We need the plate that closes the back of a combat robot's frame and keeps its two side rails apart. Measure x from the robot's middle and v up from the floor.

The rails are 12.7 mm thick with inner faces at x ±92.5. Each ends in a tenon, v 33 to 45, which projects 6.35 mm into your plate; M4 screws enter the rails at x ±98.85, v 21 and 55. The floor sheet lies under v 9.5 and is held by M3 screws from below at x −70, 0 and 70. A lid may rest at v 66.5, with M3 screws at x ±28. Cable clips 19 mm high are stuck to the inner face, just under its top edge, and need 12 mm of metal behind them.

A ram on one side can press the rails together with 400 N. Every gram counts. One a year.

The wall works as a strut between the rails and as a rib for small threads, so about a quarter of it can be cut away. I cut it by laser from 6.35 mm 7075-T6, which brings it flush with the tenons, and drill the screw holes in a jig.

Open notches take the tenons with 0.3 mm of play, so the wall goes on from behind.

Four triangular windows leave a top chord of 13 mm, a bottom chord of 14.5 mm and a diagonal between them on each side. A vertical cut through all three meets about 37 mm of height, so 400 N gives 400/(37 × 6.35) = 1.7 MPa, and 2.1 MPa at the outer floor threads, where the window leaves only 34 mm. The chords are set by the M3 threads instead: with their drill points these run 9 mm up from below and 8.5 mm down from the top. The top chord also gives the cable clips their face.

The part in CadQuery (millimetres):

```python
"""Rear wall."""

import math
import cadquery as cq

RIGHT, LEFT = -1, 1
SIDES = (RIGHT, LEFT)
PITCH = {3: 0.5, 4: 0.7, 5: 0.8, 6: 1.0, 8: 1.25}
TAP_DRILL = {3: 2.5, 4: 3.3, 5: 4.2, 6: 5.0, 8: 6.8}
CLEARANCE = {3: 3.4, 4: 4.5, 5: 5.5, 6: 6.6}
PLATE = 12.7
RAIL_IN = 92.5
RAIL_OUT = RAIL_IN + PLATE
BELLY = 9.5
DECK_V, DECK_ANGLE = 71, 10.3


def deck_at(u, above=0):
    return (u, DECK_V + u * math.tan(math.radians(DECK_ANGLE)) + above / math.cos(math.radians(DECK_ANGLE)))


RAIL_REAR = -24.5
TENON_V, TENON_PLAY, WALL_T = (33, 45), 0.3, 6.35
WALL_TOP = deck_at(RAIL_REAR)[1]
WALL_WINDOWS, WALL_WINDOW_CORNER = [[(12, 53.5), (75, 28.5), (75, 53.5)], [(4, 24), (63, 24), (4, 46.5)]], 1.5
WALL_SCREWS_V, WALL_COVER_X, WALL_FLOOR_X = (21, 55), (-28, 28), (-70, 0, 70)


def bore(at, along, d, depth):
    return cq.Workplane(cq.Plane(origin=at, normal=along)).circle(d / 2).extrude(depth)


def tapped(at, along, size, depth):
    """A blind thread, and the tap drill's hole that runs three pitches on."""
    return bore(at, along, size, depth).union(bore(at, along, TAP_DRILL[size], depth + 3 * PITCH[size]))


def rear_wall_blank():
    notch = [(RAIL_OUT, BELLY), (RAIL_OUT, TENON_V[0] - TENON_PLAY), (RAIL_IN - TENON_PLAY, TENON_V[0] - TENON_PLAY),
             (RAIL_IN - TENON_PLAY, TENON_V[1] + TENON_PLAY), (RAIL_OUT, TENON_V[1] + TENON_PLAY), (RAIL_OUT, WALL_TOP)]
    blank = cq.Workplane("XY").polyline(notch + [(-x, v) for x, v in reversed(notch)]).close().extrude(WALL_T)
    for side in SIDES:
        for window in WALL_WINDOWS:
            blank = blank.cut(
                cq.Workplane("XY")
                .polyline([(side * x, v) for x, v in window]).close()
                .extrude(WALL_T)
                .edges("|Z").fillet(WALL_WINDOW_CORNER)
            )
    return blank


WALL_HOLES = [(side * (RAIL_IN + PLATE / 2), v) for side in SIDES for v in WALL_SCREWS_V]


def wall_edge_holes():
    return ([((x, BELLY, WALL_T / 2), (0, 1, 0), 3, 7.5) for x in WALL_FLOOR_X]
            + [((x, WALL_TOP, WALL_T / 2), (0, -1, 0), 3, 7) for x in WALL_COVER_X])


part = (
    rear_wall_blank()
    .faces(">Z").workplane(origin=(0, 0, 0))
    .pushPoints(WALL_HOLES)
    .hole(CLEARANCE[4])
)
for hole in wall_edge_holes():
    part = part.cut(tapped(*hole))

result = part
```
